Two AA cells lie side by side in a toy's battery bay, one plus end and one minus end toward the same wall. This part joins them electrically at up to 1.5 A and keeps contact while the toy shakes.

Measure from the bay's mouth inward, and from the end wall toward the cells. The cell axes are 7.4 mm in and 14.6 mm apart. The wall has a slot behind two lips, 0.6 mm deep near the mouth and 0.4 mm at the far end. It is 26.6 mm wide near the mouth, narrows to 26.4 mm at the far end, and the bay's ceiling is 15 mm in, with a 0.6 mm round where it meets the wall. Between the wall and a cell's end there are 2.57 mm with a 49.5 mm cell and 2.07 mm with one of 50.5 mm. The plus nub is 5.1 mm across. When the toy is knocked, stops in the bay let a cell's end come within 1.9 mm of the wall, and no nearer.

Each toy needs two, so 200,000 a year. It goes in by hand, without tools.

At 200,000 a year a stamped strip is the natural choice, and one piece can be both conductor and spring. I use stainless 301, 0.2 mm thick, which is springy and doesn't rust beside a leaking cell. It must be ordered spring-hard, with a yield point of at least 1,050 MPa, and nickel-plated, because a light touch may not break through the oxide film on bare stainless.

The plate is 26.6 by 14.1 mm with rounded corners. It slides behind the lips and ends up about 0.2 mm tight at the narrow end, so it needs no other fixing.

Two tongues, 5 mm wide and 14.6 mm apart, are cut free and bent out by 21 degrees. Their tips stand 2.76 mm off the wall. They give 0.2 mm on the shortest cell and 0.7 mm on the longest. With 7.3 mm of free length that is about 1 N to 3.5 N, and 1.5 × 193,000 × 0.2 × 0.7 / 7.3² = 760 MPa with the cell at rest. A knock can throw the cell against the bay's stops and press a tongue in by nearly 0.9 mm, which makes 760 × 0.9 / 0.7 = 980 MPa. Soft or half-hard 301 would take a set there; the spring-hard strip doesn't. The same tongue meets a flat base or a nub, so the bridge fits either end of the bay.

As drawn, the bridge doesn't keep contact through a hard knock. A 49.5 mm cell can move 2.57 − 1.9 = 0.67 mm before it meets the stops at the other wall, and the tongue it leaves follows for only 0.2 mm. The circuit then breaks for a moment, as it can with any cell under about 50 mm. To follow all the way, the tips must stand more than 2.57 + 0.67 = 3.24 mm off the wall. The strip must therefore change to 0.15 mm and the bend to 27 degrees, which puts the tips at 3.41 mm. They then press with 1.7 N to 2.7 N at rest, and still with 0.3 N on a short cell thrown away from them. Against the near stops a tongue gives 1.5 mm, which makes 1.5 × 193,000 × 0.15 × 1.5 / 7.4² = 1,190 MPa, so the thinner strip needs a yield point of at least 1,300 MPa instead of 1,050. The contacts at the cells' other ends need the same reach.

The model, in OpenSCAD:

```openscad
/*
Cell bridge, drawn flat.

x = 0 is midway between the cells, y runs inward from 0.3 mm inside the bay's mouth, and z runs from the end wall toward the cells.
BAY_TOP and CONTACT_LOW count from 4 mm outside the mouth.
*/

$fn = 96;

FILLET = 0.6;                   // in the corners between walls
CELL_PITCH = 14.6;
BAY_TOP = 19;
CONTACT_T = 0.2;
CONTACT_W = 12;
CONTACT_R = 0.6;
CONTACT_LOW = 4.3;
// each tongue gives 0.2 on a cell of 49.5 and 0.7 on one of 50.5
TONGUE_W = 5;
TONGUE_ROOT = 2;
TONGUE_L = 7;
TONGUE_BEND = 21;
TONGUE_R = 0.8;
TONGUE_GAP = 0.6;

CONTACT_H = BAY_TOP - FILLET - CONTACT_LOW;
TONGUE_FLAT = TONGUE_L + TONGUE_BEND * PI / 180 * (TONGUE_R + CONTACT_T / 2);

cells = 2;
eps = 0.01;
bend_steps = 12;

function polar(r, degrees, about = [0, 0]) = about + r * [cos(degrees), sin(degrees)];

function contact_half(cells) = (CONTACT_W + (cells - 1) * CELL_PITCH) / 2;

function tongues_at(cells) = [for (k = [0 : cells - 1]) (k - (cells - 1) / 2) * CELL_PITCH];

module plate_outline() {
    difference() {
        translate([-contact_half(cells), 0])
            offset(r = CONTACT_R) offset(delta = -CONTACT_R)
                square([2 * contact_half(cells), CONTACT_H]);
        for (x = tongues_at(cells))
            translate([x - TONGUE_W / 2 - TONGUE_GAP, TONGUE_ROOT])
                square([TONGUE_W + 2 * TONGUE_GAP, TONGUE_FLAT + TONGUE_GAP]);
    }
}

module tongue() {
    centre = [TONGUE_ROOT, CONTACT_T + TONGUE_R];
    inner = [for (i = [0 : bend_steps]) polar(TONGUE_R, TONGUE_BEND * i / bend_steps - 90, centre)];
    outer = [for (i = [0 : bend_steps]) polar(TONGUE_R + CONTACT_T, TONGUE_BEND * i / bend_steps - 90, centre)];

    translate([-TONGUE_W / 2, 0, 0])
        rotate([90, 0, 90])
            linear_extrude(TONGUE_W)
                polygon(concat(
                    [[TONGUE_ROOT - eps, 0]],
                    outer,
                    [polar(TONGUE_L, TONGUE_BEND, outer[bend_steps]),
                     polar(TONGUE_L, TONGUE_BEND, inner[bend_steps])],
                    [for (i = [bend_steps : -1 : 0]) inner[i]],
                    [[TONGUE_ROOT - eps, CONTACT_T]]
                ));
}

union() {
    linear_extrude(CONTACT_T) plate_outline();
    for (x = tongues_at(cells))
        translate([x, 0, 0]) tongue();
}
```
